- Seals the screw cap of a 10 litre pesticide tank, which is opened up to 30 times a day and closed by hand.
- Tank neck: 100 mm outside, 91 mm bore. Its rim is bevelled outside, which leaves a flat land from 91 to 96 mm diameter.
- Cap: a flat seat inside, 100 mm in diameter. Its 100 x 3.5 mm internal thread begins 2 mm below the seat.
- With the cap closed, seat and rim are 2 mm apart.
- The part must stay in the cap when that hangs open on its tether, and come out for washing without tools.
- Contents slosh against it; there is almost no pressure, since the cap is vented.
- Yearly need: 1,000, plus spares.

Hand force on a large cap has to seal a rim that is never quite flat. A soft, thick ring suits that better than hard rubber. Closed-cell polyethylene foam stands up to the chemicals and soaks up no liquid.

It is 3 mm thick and closes to 2 mm, so it is squeezed by a third. Over the rim's land of about 730 mm² that should take roughly 100 N, which the thread gives easily; to be tested.

The outside is 100.06 mm, a hair over the seat's diameter. The ring snaps in behind the thread, which holds it without glue, and can be pulled out to wash. The 88 mm bore reaches 1.5 mm inside the neck's bore all round, so the land is covered even if the ring sits off centre. A steel-rule die cuts it from sheet.

The part in build123d (millimetres):

```python
"""Cap gasket. Closed-cell polyethylene foam, which a hand squeezes by a third with about 100 N. It snaps in behind the cap's thread."""

from build123d import *

NECK_D = 100
BASE = (Align.CENTER, Align.CENTER, Align.MIN)
CUT = Mode.SUBTRACT


def ring(bore, outside, length):
    with BuildPart() as part:
        Cylinder(outside / 2, length, align=BASE)
        Cylinder(bore / 2, length, align=BASE, mode=CUT)
    return part.part


CAP_GASKET_T = 3
CAP_GASKET = (NECK_D - 12, NECK_D + 0.06)

result = ring(*CAP_GASKET, CAP_GASKET_T)
```
